Ten cords, each 0.8 mm thick, cross the wrist bolt of a robot hand on their way into the palm, five on each side of it. They need something smooth to run over, which also fills the gap along the bolt.

Take the bolt's axis as datum. The bolt is 8 mm in diameter. The gap lies between a fork lug and a palm lug and is 24.5 mm long. The cords come out of a 12 mm bore whose mouth is 10 mm below the axis. They enter the palm 7.3 mm above it, 5 mm to the back and 5.9 mm to the palm side. They all lie within the 17.1 mm of the gap next to the palm lug.

In a hard grip they pull with about 125 N together, but bend only slightly here. The wrist joint itself doesn't move. Make 20 a year.

The cords enter the palm 5 to 5.9 mm off the axis, so the surface that they run over should lead them in at about that height. A sleeve of 11 mm outside diameter brings the surface to 5.5 mm, so a 0.8 mm cord lying on it has its middle at 5.9 mm.

The length is 24 mm, which leaves 0.25 mm at each end, so the sleeve drops in without spreading the lugs. The bore is 8.3 mm for the 8 mm bolt. The wall is then (11 - 8.3) / 2 = 1.35 mm, enough for cords that only brush past.

It is filament-printed in ABS, standing on end, so bore and outside come out round without support. The outer edges have 0.3 mm chamfers.

CAD program (CadQuery, mm):

```python
"""Wrist spacer. The cords run over it on their way into the palm.
The bolt's axis is z here, and one end of the spacer lies at z = 0."""

import cadquery as cq

GAP = 0.3  # between a palm lug and the fork lug beside it
SIDE_PLAY = 0.25  # at each end of the spacer
BOLT_HOLE = 8.3
BOLT_HEAD = 11
FORK_INSIDE = 15.8
FORK_LUG = 7
PALM_LUG = 6.8
PALM_LUGS = (-FORK_INSIDE - FORK_LUG - GAP - PALM_LUG, FORK_INSIDE - GAP - PALM_LUG)  # where each begins, along the wrist bolt
SPACER_LENGTH = PALM_LUGS[1] + FORK_INSIDE - 2 * SIDE_PLAY

result = (
    cq.Workplane("XY")
    .circle(BOLT_HEAD / 2)
    .extrude(SPACER_LENGTH)
    .edges("%CIRCLE")
    .chamfer(0.3)
    .faces(">Z")
    .workplane()
    .hole(BOLT_HOLE)
)
```
